- Top of the cover over a load port's dock drive. Positions are from the port's centreline and the upright's front face; heights are from the base plate it lies on.
- A skirt hangs from its edge: 470 mm wide outside, front 476 mm before the upright, front corners R70.
- The drive rises through it, within 66 mm of the centreline and up to 303 mm forward.
- The stage passes 8 mm up.
- A 1 mm plate lies round the drive's opening, with M3 screws at ±145.5 mm, 13, 163 and 313 mm forward.
- The base plate is tapped M3 for the cover at ±160 mm, 67, 217 and 367 mm forward.
- Two buttons, 24 × 18 mm: ±181.5, 403 forward.
- Upright light beams from 4 mm heads: ±201, 23 forward. A 45° beam: 189 left, 347 forward.
- A cable rises through a 10.5 mm grommet, 216 left, 10 forward. The cover must lift off past it. Tie mounts 14.5 mm wide hold the cable to the upright, 40 and 160 mm up; they go on after the cover.
- Hands touch it; wiped with isopropanol. 300 a year.

This is a flat lid with many openings, so it is laser-cut from 3 mm 5052-H32 sheet. That alloy welds well, and lid and skirt are joined and painted as one. The base plate carries it from below.

- **Thickness, 3 mm:** the upper edge is rounded to R2 for hands, and the countersinks go 1.7 mm deep. A 2 mm sheet would keep only 0.3 mm under the countersinks. With the 1 mm plate on top, the stage still clears by 4 mm.
- **Drive opening:** 144 mm wide and open at the rear, it clears the drive by 6 mm at the sides and 9 mm in front.
- **Buttons:** openings of 25 × 19 mm leave 0.5 mm all round.
- **Beams:** slots of 6 × 13 mm for the upright ones and 13.5 × 20 mm for the slanting one.
- **Cable:** a 14 mm notch, open to the rear edge, lets the cover rise with the cable still plugged in. The two tie mounts are wider than the notch, so their ties are cut and they come off first.
- **Screws:** six countersunk M3 lie flush, so a cloth wipes over them.

The model, in build123d:

```python
"""Deck top."""

import math
from itertools import product as every
from typing import NamedTuple
from build123d import *

UP, DOWN, FRONT, REAR, LEFT, RIGHT = (Vector(v) for v in ((0, 0, 1), (0, 0, -1), (0, -1, 0), (0, 1, 0), (-1, 0, 0), (1, 0, 0)))
ZERO = Vector(0, 0, 0)
HIGH = (Align.CENTER, Align.CENTER, Align.MAX)
CUT = Mode.SUBTRACT
PITCH = {2.5: 0.45, 3: 0.5, 4: 0.7, 5: 0.8, 6: 1, 8: 1.25, 12: 1.75}
CLEAR = {2.5: 2.9, 3: 3.4, 4: 4.5, 5: 5.5, 6: 6.6, 8: 9}
COUNTERBORE = {3: 6.5, 4: 8, 5: 10, 6: 11, 8: 15}
FLAT_HEAD = 2.24  # ISO 10642: head diameter over thread diameter


def both(half, middle=0):
    return (middle - half, middle + half)


def row(pitch, count, middle=0):
    return tuple(middle + pitch * (k - (count - 1) / 2) for k in range(count))


def spots(x, y, z):
    """Every point that these coordinates give; each is one number or several."""
    return [Vector(p) for p in every(*[v if isinstance(v, tuple) else (v,) for v in (x, y, z)])]


def on(points, way=UP, along=None, at=ZERO):
    """A place at each point, with its z along way and its x along along; at is the datum of the points."""
    along = along or (REAR if abs(way.X) > 0.99 else RIGHT - way * way.X)
    return [Plane(at + p, x_dir=along, z_dir=way).location for p in points]


def bore(points, way, d, depth, at=ZERO):
    """Holes into a face that looks along way."""
    with Locations(*on(points, way, at=at)):
        Cylinder(d / 2, depth, align=HIGH, mode=CUT)


def blind_thread(points, way, m, depth, at=ZERO):
    """Tapped holes, drilled three pitches deeper than their thread."""
    bore(points, way, m, depth, at)
    bore(points, way, round(m - PITCH[m], 1), depth + 3 * PITCH[m], at)


class Screws(NamedTuple):
    """A pattern of screws. The points lie in the joint face, way points to the heads, grip is what they clamp, sink the counterbore."""

    kind: str
    m: float
    length: float
    points: list
    way: Vector
    grip: float
    sink: float = 0

    def heads(self, sunk=0):
        return [p + self.way * (self.grip - sunk) for p in self.points]

    def clear(self, at=ZERO):
        bore(self.heads(), self.way, CLEAR[self.m], self.grip, at)
        if self.sink:
            bore(self.heads(), self.way, COUNTERBORE[self.m], self.sink, at)
        if self.kind == "Flat":
            with Locations(*on(self.heads(), self.way, at=at)):
                Cone(self.m / 2, FLAT_HEAD * self.m / 2, (FLAT_HEAD - 1) * self.m / 2, align=HIGH, mode=CUT)

    def tap(self, at=ZERO, through=0):
        if through:
            bore(self.points, self.way, self.m, through, at)
        else:
            blind_thread(self.points, self.way, self.m, math.ceil(2 * (self.length - self.grip + self.sink + 1.5 * PITCH[self.m])) / 2, at)


WIDTH = 470
FACE = -2  # the upright's front
SKIN_T = 1
DECK_Y = -478
DECK_R = 70
DECK_T = 3
DECK_EDGE_R = 2
DECK_GAP_X, DECK_GAP_Y = 72, -314  # opening under the stage
DECK_SCREWS = Screws("Flat", 3, 8, spots(both(160), row(150, 3, -219), 0), UP, DECK_T)
DECK_PLATE_SCREWS = Screws("Button", 3, 10, spots(both(145.5), row(150, 3, -165), 0), UP, DECK_T + SKIN_T)
BUTTON_SPOTS = spots(both(181.5), -405, 0)
BUTTON_W = 24
BUTTON_H = 18
PRESENCE_EYE, PRESENCE_SLOT = Vector(-189, -349, DECK_T / 2), (20, 13.5)
PINCH_SPOTS, PINCH_SLOT = spots(both(201), -25, 0), (13, 6)
RISER_SPOTS = spots(-216, -12, 0)
RISER_NOTCH_W = 14


def level(z):
    return Plane.XY.offset(z)


def span(u, v, r=0, mode=Mode.ADD):
    """A rectangle between two pairs of coordinates, in the sketch being drawn."""
    with Locations((sum(u) / 2, sum(v) / 2)):
        if r:
            RectangleRounded(abs(u[1] - u[0]), abs(v[1] - v[0]), r, mode=mode)
        else:
            Rectangle(abs(u[1] - u[0]), abs(v[1] - v[0]), mode=mode)


def deck_outline(z, inset):
    """The deck's plan, inset from its outside."""
    with BuildSketch(level(z)) as plan:
        span(both(WIDTH / 2 - inset), (DECK_Y + inset, FACE))
        fillet(plan.vertices().group_by(Axis.Y)[0], DECK_R - inset)
    return plan.sketch


with BuildPart() as top:
    extrude(deck_outline(0, 0), amount=DECK_T)
    fillet([e for e in top.edges().group_by(Axis.Z)[-1] if e.center().Y < FACE - 1], DECK_EDGE_R)
    with BuildSketch():
        span(both(DECK_GAP_X), (DECK_GAP_Y, 10), 5)
        with Locations(*BUTTON_SPOTS):
            Rectangle(BUTTON_W + 1, BUTTON_H + 1)
        with Locations((PRESENCE_EYE.X, PRESENCE_EYE.Y)):
            SlotOverall(*PRESENCE_SLOT, rotation=90)
        with Locations(*PINCH_SPOTS):
            SlotOverall(*PINCH_SLOT, rotation=90)
        for at in RISER_SPOTS:
            SlotCenterPoint((at.X, FACE), (at.X, at.Y), RISER_NOTCH_W)
    extrude(amount=DECK_T, mode=CUT)
    DECK_SCREWS.clear()
    DECK_PLATE_SCREWS.clear()

result = top.part
```
